The nose of a small robot car rests on a loose 12 mm steel ball, which must roll freely in every direction without grease and stay in place when the car is lifted. Measured from the ball's centre, the floor is 6 mm below and the flat underside of the car's board 11.4 mm above, with two 2.2 mm holes at x ±7.3 mm. On that underside sit four M2.5 nuts, 5 mm across flats and 2 mm high, at (±8.4, 7.1) and (±12.9, 1.1) mm, y forwards; the ball carries up to 5.5 N in dry rooms, and 10,000 housings are needed a year.

Acetal slides on steel without grease and is springy enough for a snap fit, so one injection-moulded piece does both jobs.

The ball bears on a short post about 4.5 mm across with a hollowed end, close to the ball's top. The post is cored from above to keep its wall near 1.2 mm.

Two jaws, front and rear, reach down past the ball's middle. Their lips leave 11.3 mm, so each gives way by 0.35 mm as the ball snaps in. Over a length of 12 mm that strains the curved jaws by about 2%, which acetal takes. Once home, the ball has 0.2 mm of room to the jaws. The jaws end 2.6 mm above the floor.

The lips are undercuts. Openings through the 2 mm flange above them let blades of the mould form them from behind, without slides. The flange is round, with two ears for M2 screws, and stays about 0.3 mm clear of the nuts.

The model, in FreeCAD:

```python
"""Caster housing."""

import math
import FreeCAD as App
import Part
from FreeCAD import Vector

DRAFT = 1  # degrees, on moulded walls
RIB_DRAFT = 0.6  # degrees, on ribs and thin walls
MOTOR_H = 10
TYRE_D = 48
BOARD_T = 1.6
AXLE_Z = TYRE_D / 2
DECK_Z = AXLE_Z - MOTOR_H / 2  # top of the chassis
BELLY_Z = DECK_Z - BOARD_T
M2_HOLE = 2.2
CASTER_GAP = 14.6
BALL_D, BALL_PLAY = 12, 0.2
CASTER_TOP = BELLY_Z - BALL_D / 2
CASTER_D, CASTER_FLANGE, CASTER_EAR_D = 15.2, 2, 5
JAW_W, JAW_BARB, JAW_END = 11, 0.35, -3.4
JAW_WINDOW_Y, SEAT_D, SEAT_CORE_D = 2.9, 4.6, 2.2


def lean(height, angle=DRAFT):
    return height * math.tan(math.radians(angle))


SOCKET_R = BALL_D / 2 + BALL_PLAY
LIP_R = BALL_D / 2 - JAW_BARB
LIP_Z = -math.sqrt(SOCKET_R**2 - LIP_R**2)


def revolved(points):
    """Turn a profile about Z, closed by the socket's arc from its rim to the lip."""
    outline = Part.makePolygon([Vector(x, 0, z) for x, z in points])
    half = math.atan2(LIP_Z, LIP_R) / 2
    arc = Part.Arc(
        Vector(SOCKET_R, 0, 0),
        Vector(SOCKET_R * math.cos(half), 0, SOCKET_R * math.sin(half)),
        Vector(LIP_R, 0, LIP_Z)).toShape()
    face = Part.Face(Part.Wire(outline.Edges + [arc]))
    return face.revolve(Vector(0, 0, 0), Vector(0, 0, 1), 360)


def jaw_blocks(width, y):
    """Two opposite blocks from y outwards, narrowing from the top to the jaws' ends."""
    wires = []
    for z in (CASTER_TOP, JAW_END):
        inset = lean(CASTER_TOP - z, RIB_DRAFT)
        x, y1, y2 = width / 2 - inset, y + inset, y + CASTER_D - inset
        wires.append(Part.makePolygon([
            Vector(-x, y1, z), Vector(x, y1, z), Vector(x, y2, z), Vector(-x, y2, z), Vector(-x, y1, z)]))
    block = Part.makeLoft(wires, True, True)
    return block.fuse(block.rotated(Vector(0, 0, 0), Vector(0, 0, 1), 180))


def caster_windows():
    """The room over the jaws' lips, open through the flange."""
    room = revolved([
        (SOCKET_R, 0), (SOCKET_R + lean(CASTER_TOP, RIB_DRAFT), CASTER_TOP), (0, CASTER_TOP), (0, LIP_Z), (LIP_R, LIP_Z)])
    return room.common(jaw_blocks(JAW_W + 0.4, JAW_WINDOW_Y))


under, outside = CASTER_TOP - CASTER_FLANGE, CASTER_D / 2

# two jaws that spring over the ball
jaws = revolved([
    (LIP_R, LIP_Z), (LIP_R + 0.5, JAW_END), (outside - 0.7, JAW_END), (outside - 0.3, 0),
    (outside, CASTER_TOP), (SOCKET_R + lean(CASTER_TOP, RIB_DRAFT), CASTER_TOP), (SOCKET_R, 0)])
jaws = jaws.common(jaw_blocks(JAW_W, JAW_WINDOW_Y + 0.2))

flange = Part.makeCylinder(outside + 0.2, CASTER_FLANGE, Vector(0, 0, under))
x, r = CASTER_GAP / 2, CASTER_EAR_D / 2
slot = Part.Wire([
    Part.LineSegment(Vector(-x, -r, under), Vector(x, -r, under)).toShape(),
    Part.Arc(Vector(x, -r, under), Vector(x + r, 0, under), Vector(x, r, under)).toShape(),
    Part.LineSegment(Vector(x, r, under), Vector(-x, r, under)).toShape(),
    Part.Arc(Vector(-x, r, under), Vector(-x - r, 0, under), Vector(-x, -r, under)).toShape()])
ears = Part.Face(slot).extrude(Vector(0, 0, CASTER_FLANGE))

# the ball bears on this post
post_h = under - BALL_D / 2 + 1
post = Part.makeCone(SEAT_D / 2 - lean(post_h), SEAT_D / 2, post_h, Vector(0, 0, under - post_h))

housing = flange.fuse(ears).removeSplitter()
housing = housing.multiFuse([jaws, post]).removeSplitter()

housing = housing.cut(Part.makeSphere(SOCKET_R, Vector(0, 0, 0.04 - BALL_PLAY), Vector(0, 0, 1), 50, 90, 360))
core_h = CASTER_TOP - BALL_D / 2 - 1.4
housing = housing.cut(Part.makeCone(SEAT_CORE_D / 2 - 0.1, SEAT_CORE_D / 2, core_h, Vector(0, 0, CASTER_TOP - core_h)))
housing = housing.cut(caster_windows())
for hole_x in (-CASTER_GAP / 2, CASTER_GAP / 2):
    housing = housing.cut(Part.makeCylinder(M2_HOLE / 2, CASTER_FLANGE + 2, Vector(hole_x, 0, under - 1)))

result = housing.removeSplitter()
Part.show(result)
```
